An RF power transistor loses 80 W inside a closed generator case. This part carries it and gives the heat to a fan's air. Datum: the case's floor and the part's middle; y runs toward the fan.

- Keep the transistor's seat under 75 °C with air of 40 °C.
- Air comes from a duct behind the part, 88 wide and 37 high from the floor, and should not escape under it.
- Transistor: M3 screw at (0, 10), on top.
- Its circuit board, 110 × 140, stands on spacers above: M3 at (±48, ±64).
- Screws through the floor: M4 at (±56, ±60).
- Thermostat with an M4 stud, 6 long, on the side +x.
- Sideways room: 72 mm toward -x, 68 toward +x. Height: at most 60.
- 100 a year.

The allowed rise is 35 K for 80 W, or 0.44 K/W, so the air needs a large surface. A finned aluminium extrusion gives it cheaply; it only has to be sawn to length, drilled and tapped.

The section is 120 wide and 45 high, with the 8 mm base on top. The transistor sits on the flat extruded face, and 16 fins of 1.5 mm hang below, at a pitch of 5.8 mm. Two outer legs, 8 mm thick, stand on the floor, which thus closes the channels. The fins end 1 mm above it. They span 88.5 mm, just over the duct's width, and stand in its 37 mm of height.

At 150 long, fins and legs have about 0.18 m² of surface, but the duct blows only into the 15 gaps between the fins, which have 0.17 m² with the base above them. With 25 W/m²K, an assumed value for this air flow, the rise is 80 / (25 × 0.17) = 19 K. The heat must also spread from the transistor's 16 × 21 mm through the base. With both taken as discs of equal area, and 200 W/mK for the aluminium, that adds 80 / (2π × 200 × 0.008) × (ln(76 / 10) − 0.5) = 12 K.

The seat thus comes to 31 K above the air, or 71 °C. That is 4 K under its limit, and still to be tested. Ten thicker fins, of 2.5 mm at a pitch of 9.5 mm, would be easier to extrude. Their gaps are together about as wide, but have only 0.107 m². The rise is then 80 / (25 × 0.107) + 12 = 42 K, and the seat misses its limit by 7 K. The legs take the floor screws, and the base's edge the thermostat.

The model, in build123d:

```python
"""Heat sink."""

from functools import cache
from build123d import *

UP = (0, 0, 1)
FRONT = (0, -1, 0)
BACK = (0, 1, 0)
LEFT = (-1, 0, 0)
RIGHT = (1, 0, 0)
CENTRE = [(0, 0)]
BOTH = (-1, 1)
M3 = 3
M4 = 4
TAP_DEPTH = 10
FIN_GAP = 1
SINK = (120, 150, 45)
SINK_BASE = 8
FINS = 16
FIN_T = 1.5
FIN_PITCH = 5.8
SINK_LEG = 8
SINK_SCREWS = (112, 120)
AMP_HOLES = (96, 128)
TRANSISTOR_AT = (0, 10)
THERMOSTAT_STUD = 6
SINK_THERMOSTAT = (-10, SINK[2] - SINK_BASE / 2)


def facing(point, way=UP, across=None):
    """A plane through point that looks along way; on upright planes y points up."""
    return Plane(point, across or {BACK: LEFT, RIGHT: BACK, LEFT: FRONT}.get(way, RIGHT), way)


def level(z):
    return Plane.XY.offset(z)


def corners(w, h, middle=(0, 0)):
    return [(middle[0] + i * w / 2, middle[1] + j * h / 2) for i in BOTH for j in BOTH]


def pair(w, middle=(0, 0)):
    return [(middle[0] + i * w / 2, middle[1]) for i in BOTH]


def grid(step_x, step_y, columns, rows, middle=(0, 0)):
    return [(middle[0] + (i - (columns - 1) / 2) * step_x, middle[1] + (j - (rows - 1) / 2) * step_y) for i in range(columns) for j in range(rows)]


def discs(d, places=CENTRE):
    with BuildSketch() as sketch:
        with Locations(*places):
            Circle(d / 2)
    return sketch.sketch


def oblongs(w, h, places=CENTRE, r=0):
    with BuildSketch() as sketch:
        with Locations(*places):
            RectangleRounded(w, h, r) if r else Rectangle(w, h)
    return sketch.sketch


def slots(length, width, places=CENTRE, angle=0):
    with BuildSketch() as sketch:
        with Locations(*places):
            SlotOverall(length, width, rotation=angle)
    return sketch.sketch


def sink(sketch, plane, depth):
    """Cuts the sketch from the plane down into the piece that is being built."""
    extrude(plane * sketch, -depth, mode=Mode.SUBTRACT)


@cache
def make_heat_sink():
    """An extrusion. It stands on its two legs, so that the case's floor closes its channels."""
    width, length, height = SINK
    with BuildPart() as part:
        with BuildSketch(Plane.XZ):
            add(oblongs(width, SINK_BASE, [(0, height - SINK_BASE / 2)]))
            add(oblongs(SINK_LEG, height, pair(width - SINK_LEG, (0, height / 2))))
            add(slots(height - 2 * FIN_GAP, FIN_T, grid(FIN_PITCH, 0, FINS, 1, (0, height / 2)), 90))
        extrude(amount=length / 2, both=True)
        sink(discs(M4, corners(*SINK_SCREWS)), level(TAP_DEPTH), TAP_DEPTH)
        sink(discs(M3, corners(*AMP_HOLES) + [TRANSISTOR_AT]), level(height), SINK_BASE)
        sink(discs(M4), facing((width / 2, *SINK_THERMOSTAT), RIGHT), THERMOSTAT_STUD + 1)
    return part.part


result = make_heat_sink()
```
